- Holds one side of a throwaway cassette on a reusable base; a finger releases it with 20 N at most, without tools, while the palm holds the cassette down.
- Datum: the cassette's side face (X = 0, outward positive) and its mid-plane (Z = 0, up positive); Y along the side, from the clip's middle.
- Base: a ledge 12 mm wide stands out to X 3.4, its top at Z −9.6 and its flat underside at Z −12.4. From X 1.6 outward the top slopes down, to Z −11.6 at the ledge's edge.
- Cassette: two 1.6 mm plastic pegs at X −3.2, Y ±5, on pads whose top is at Z −3 and which end at X −1.2. The side wall has an opening 14.6 mm wide there.
- The cassette's top is at Z 7.
- Springs in the base lift the cassette; the worse side carries 25 N.
- It must snap on when the cassette is pressed down. 2,000 a year.

The clip is a rocker: a plate outside the cassette on a thin tongue that reaches in through the wall. Acetal suits the repeated bending, and the moulding needs one slide, for the peg holes. The pegs are heat-staked over the tongue.

The plate is 20 mm wide and 2 mm thick, 2.3 mm off the cassette. Two toes reach 1.1 mm under the ledge. Pressing the top in by 1.3 mm swings them out about 1.4 mm, so they clear. I estimate 12.5 N for that. At 9.5 mm above the tongue it is 119 N mm, and the 14 mm wide tongue, about 1 mm thick at the pads, sees 49 MPa. Where it meets the plate the bending is 44 MPa, which a sharp corner would about double, past acetal's yield of some 65 MPa. So both corners have a radius of 0.5 mm, which raises it by only about a fifth, to 53 MPa.

The springs' 25 N, 4.6 mm out from the pads, bend it about as much. They tip the toes inward, so the load holds the clip shut.

A chamfer leads the toes over the ledge. At the upper of two ribs for the finger, 6.9 mm above the tongue, release takes 17 N.

The model, in CadQuery:

```python
"""Clip. A rocker on a springy tongue: pressing its top in by 1.3 mm, with about 12.5 N, lifts its toes off the base's keeper."""

import cadquery as cq

SLIP_PLAY = 0.2  # between mouldings that locate each other
SEAM_Z = -13
SEAM_GAP = 1.2
FRONT_RIM = SEAM_Z + SEAM_GAP / 2
KEEPER_L = 12
KEEPER_TOP = -9.6
CASE_Z = 7
CLIP_W = 20
CLIP_GAP = 2.3
CLIP_T = 2
CLIP_END = -15
TONGUE_Z = -2.5
TONGUE_T = 1
TONGUE_W = 14
TONGUE_IN = 5.4
TONGUE_R = 0.5  # in its corners with the plate, which would pass yield if they were sharp
PEG_AT = (-3.2, 5)
PEG_D = 1.6
TOE_PLAY, TOE_RISE = 0.15, 0.3  # a toe rises so far as it swings out, and its catch slopes to suit


def profile(points, width):
    """A prism across the clip, width wide about its middle, from its corners (x, z)."""
    return cq.Workplane("XZ", origin=(0, width / 2, 0)).polyline(points).close().extrude(width)


outside, toe = CLIP_GAP + CLIP_T, FRONT_RIM - TOE_PLAY
keeper, gap = KEEPER_L / 2 + 0.3, KEEPER_L / 2 - 2.4
half = [(CLIP_W / 2, CASE_Z, 4), (CLIP_W / 2, CLIP_END, 1.5), (gap, CLIP_END, 0.5), (gap, toe, 0), (keeper, toe, 0), (keeper, KEEPER_TOP + 1.6, 0.8)]
corners = [*half, *((-y, z, r) for y, z, r in half[::-1])]

clip = (
    cq.Workplane("YZ", origin=(CLIP_GAP, 0, 0))
    .polyline([(y, z) for y, z, r in corners])
    .close()
    .extrude(CLIP_T)
)
for y, z, r in corners:
    if r:
        corner = cq.selectors.NearestToPointSelector((CLIP_GAP + CLIP_T / 2, y, z))
        clip = clip.edges("|X").edges(corner).fillet(r)

ribs = (
    cq.Workplane("YZ", origin=(outside, 0, 0))
    .pushPoints([(0, 4.4), (0, 1.6)])
    .slot2D(CLIP_W - 6, 1.2)
    .extrude(0.5, taper=20)
)
clip = clip.union(ribs)

# The toes' sloping catch, and their lead-in
clip = clip.cut(profile([(CLIP_GAP, toe), (CLIP_GAP, toe - TOE_RISE), (CLIP_GAP + CLIP_T / 2, toe)], 2 * keeper))
clip = clip.cut(profile([(CLIP_GAP, CLIP_END), (CLIP_GAP + 1, CLIP_END), (CLIP_GAP, CLIP_END + 1.7)], 2 * CLIP_W))

tongue = (
    cq.Workplane("YZ", origin=(CLIP_GAP, 0, TONGUE_Z))
    .rect(TONGUE_W, TONGUE_T + 0.08)
    .extrude(-CLIP_GAP - TONGUE_IN, taper=0.5)
)
clip = clip.union(tongue)

# The rounds between tongue and plate, whose ends run a little into both
root = [(CLIP_GAP + 0.5, 1.2), (CLIP_GAP + 0.01, 1.2), (CLIP_GAP, TONGUE_T / 2 + 0.04), (CLIP_GAP - 1, TONGUE_T / 2 + 0.02)]
rounds = (
    profile([*root, *((x, -z) for x, z in root[::-1])], TONGUE_W - 0.1)
    .edges("|Y")
    .filter(lambda e: abs(e.Center().x - CLIP_GAP) < 0.005)
    .fillet(TONGUE_R)
    .translate((0, 0, TONGUE_Z))
)
clip = clip.union(rounds)

pegs = (
    cq.Workplane("XY", origin=(0, 0, TONGUE_Z - 1))
    .pushPoints([(PEG_AT[0], PEG_AT[1]), (PEG_AT[0], -PEG_AT[1])])
    .circle((PEG_D + SLIP_PLAY) / 2)
    .extrude(2)
)
clip = clip.cut(pegs)

result = clip
```
